- Joins the lift arm of a car window lifter to a plastic slider in the glass rail, so that the rail can turn and tilt up to 5°.
- Arm: 2 mm steel sheet with a 6 mm hole. Datum is its lower face, z = 0.
- Slider: socket for a 10 mm ball, centre at z = -14.
- Rail: floor 3.8 mm below the ball's centre; the tops of its lips 5 mm above the centre, with a 10.6 mm gap between them.
- Another arm passes 5 mm above the sheet.
- Load: 310 N sideways on the ball at motor stall, 20,000 closings.
- Greased, damp; 50,000 a year.

A stud headed from C10C wire wastes little metal, and its soft tail can be riveted in the arm. Only the neck is turned, since a heading die can't form that undercut. The stud is zinc plated.

The ball is cut flat 3.2 mm below its centre. At 5° of tilt it still clears the rail's floor.

The neck is 6 mm across, which leaves 2.3 mm to each lip. It ends 6 mm above the ball's centre, with 1 mm radii. Its stress is 310 x 5 / 21.2 = 73 MPa.

From there up, a 14 mm collar runs 8 mm to the arm. A 6 mm neck of full length would see the whole 310 x 14 = 4.3 N m, about 205 MPa. The collar's wide seat takes that moment on the sheet instead, and the riveted head holds against about 620 N. That head is 9 mm across and only 1.4 mm high, well below the passing arm.

The model, in CadQuery:

```python
"""Long ball stud."""

import math

import cadquery as cq

ARM_T = 2
TIP_HOLE = 6
RAIL_H = 10
BAND_H = 1
BALL_D, BALL_FLAT, NECK_D, NECK_R, NECK_TOP = 10, 3.2, 6, 1, 6
COLLAR_D, STUD_HEAD, STUD_HEAD_H = 14, 9, 1.4
ARM_Z = 20
BALL_Z = BAND_H + RAIL_H / 2
LONG_REACH = ARM_Z - BALL_Z
reach = LONG_REACH
grip = ARM_T

ball_r, neck_r = BALL_D / 2, NECK_D / 2
flat_r = math.sqrt(ball_r**2 - BALL_FLAT**2)
head_r, head_top, head_fillet = STUD_HEAD / 2, grip + STUD_HEAD_H, 0.9

# centre of the fillet between ball and neck, measured from the ball's centre
fillet_x = neck_r + NECK_R
fillet_z = math.sqrt((ball_r + NECK_R) ** 2 - fillet_x**2)
k = ball_r / (ball_r + NECK_R)

result = (
    cq.Workplane("XZ")
    .moveTo(0, -reach - BALL_FLAT)
    .lineTo(flat_r, -reach - BALL_FLAT)
    .threePointArc((ball_r, -reach), (k * fillet_x, k * fillet_z - reach))
    .tangentArcPoint((neck_r, fillet_z - reach), relative=False)
    .lineTo(neck_r, NECK_TOP - reach - NECK_R)
    .tangentArcPoint((neck_r + NECK_R, NECK_TOP - reach), relative=False)
    .lineTo(COLLAR_D / 2, NECK_TOP - reach)
    .lineTo(COLLAR_D / 2, 0)
    .lineTo(TIP_HOLE / 2, 0)
    .lineTo(TIP_HOLE / 2, grip)
    .lineTo(head_r, grip)
    .lineTo(head_r, head_top - head_fillet)
    .tangentArcPoint((head_r - head_fillet, head_top), relative=False)
    .lineTo(0, head_top)
    .close()
    .revolve(360, (0, 0, 0), (0, 1, 0))
)
```
